A hand lever straddles a fixed lug, 14 mm wide, and has to swing on it every time a drone's arm is folded. The lever's two webs measure 20 mm over their outer faces, and webs and lug all have 6 mm bores in line. The pivot carries about 700 N as the latch snaps over, must not work loose in vibration, and must leave the lever free to turn. It is greased, used outdoors, and should come apart with ordinary keys; 600 a year are wanted.

Freedom to turn and secure fixing conflict if a bolt clamps the webs. So the pin is 20.1 mm long, 0.1 mm more than the webs. An M4 button screw in each end tightens on the pin itself, and its 7.6 mm head keeps the pin in without pinching the lever. With nothing clamped between head and pin, the screw has hardly any length to stretch, and tightening alone would not hold it in vibration. So both screws have a locking patch on the thread, which still lets a key undo them.

The diameter is 5.96 mm, a running fit in the reamed bores. One M4 thread runs right through, tapped in a single pass. The wall that remains has an area of about 15 mm2, so 700 N in double shear gives 350 / 15 = 23 MPa.

It is turned from 420 stainless steel, then hardened and ground so that the lever wears it slowly. The ends have 0.2 mm chamfers to enter the bores.

The model, in CadQuery:

```python
"""Lever pin."""

import cadquery as cq

M4 = 4
LEAD_IN = 0.4
RUNNING = 0.04  # taken off a pin that turns in a reamed hole
PIN_D = 6
WEB_W = 20
LEVER_PIN_L = WEB_W + 0.1  # the screws tighten on the pin, and leave the webs free
d = PIN_D - RUNNING
length = LEVER_PIN_L
thread = M4

pin = (
    cq.Workplane("XY")
    .circle(d / 2)
    .extrude(length)
    .edges("%CIRCLE")
    .chamfer(LEAD_IN / 2)
    .faces(">Z")
    .workplane(origin=(0, 0, length))
    .hole(thread)
)

result = pin
```
